Where the power cable leaves a servo motor's side cover, water and oil must stay out and the cable must not chafe.

The cable's jacket is 6.8 across. It passes square through a plastic wall 2.2 thick, in a round hole of 8.4. The cable's axis is the datum. Outside the wall, the motor's flat side lies 6 below it. Inside, there is a fixed plate 4.8 below and a roof 4.8 above, with more room to the sides. A metal ring, 9 across, is crimped on the cable inside. If someone pulls the cable, that ring must bear on something soft, not on the hard wall.

The part goes into the loose cover before the cover is screwed down. IP65, gearbox oil about, one per motor and 100,000 motors a year.

This is one nitrile rubber moulding, which stands oil and seals by being squeezed. The neck is 8.6 across with a 6.4 bore, so its wall is 1.1 thick. Between hole and jacket there is (8.4 − 6.8) / 2 = 0.8, which squeezes it by 27%.

A head outside and a collar inside hold it in the wall. Both are ovals, wider to the sides, where there is room. The collar is 11 × 9.2, so it reaches 4.6 up and down and clears plate and roof by 0.2. It is 1.8 thick and cushions the crimped ring against the wall. Its inner end is chamfered by 0.6 so that it can be pushed through the 8.4 hole.

The head is 14 × 10 at the wall and steps down to 13 × 9, 3.4 long in all. It clears the motor's side by 1 mm and supports the cable where it starts to bend.

The part in build123d (millimetres):

```python
"""Power bush. Its neck is squeezed between cover and lead."""

from build123d import *

POWER_LEAD_D = 6.8
BUSH_HEAD = (14, 10)
BUSH_STEP = 1.7
COVER_WALL = 2.2
BUSH_HOLE = 8.4
BUSH_COLLAR = (11, 9.2, 1.8)
BUSH_GRIP = 0.2
HANGING = (Align.CENTER, Align.CENTER, Align.MAX)

with BuildPart() as bush:
    for step in (1, 2):
        with BuildSketch():
            SlotOverall(BUSH_HEAD[0] + 1 - step, BUSH_HEAD[1] + 1 - step)
        extrude(amount=step * BUSH_STEP)
    fillet(bush.edges().group_by(Axis.Z)[-1], 0.5)
    Cylinder(BUSH_HOLE / 2 + 0.1, COVER_WALL, align=HANGING)
    with BuildSketch(Plane.XY.offset(-COVER_WALL)):
        SlotOverall(*BUSH_COLLAR[:2])
    extrude(amount=-BUSH_COLLAR[2])
    chamfer(bush.edges().group_by(Axis.Z)[0], 0.6)
    Hole(POWER_LEAD_D / 2 - BUSH_GRIP)

result = bush.part
```
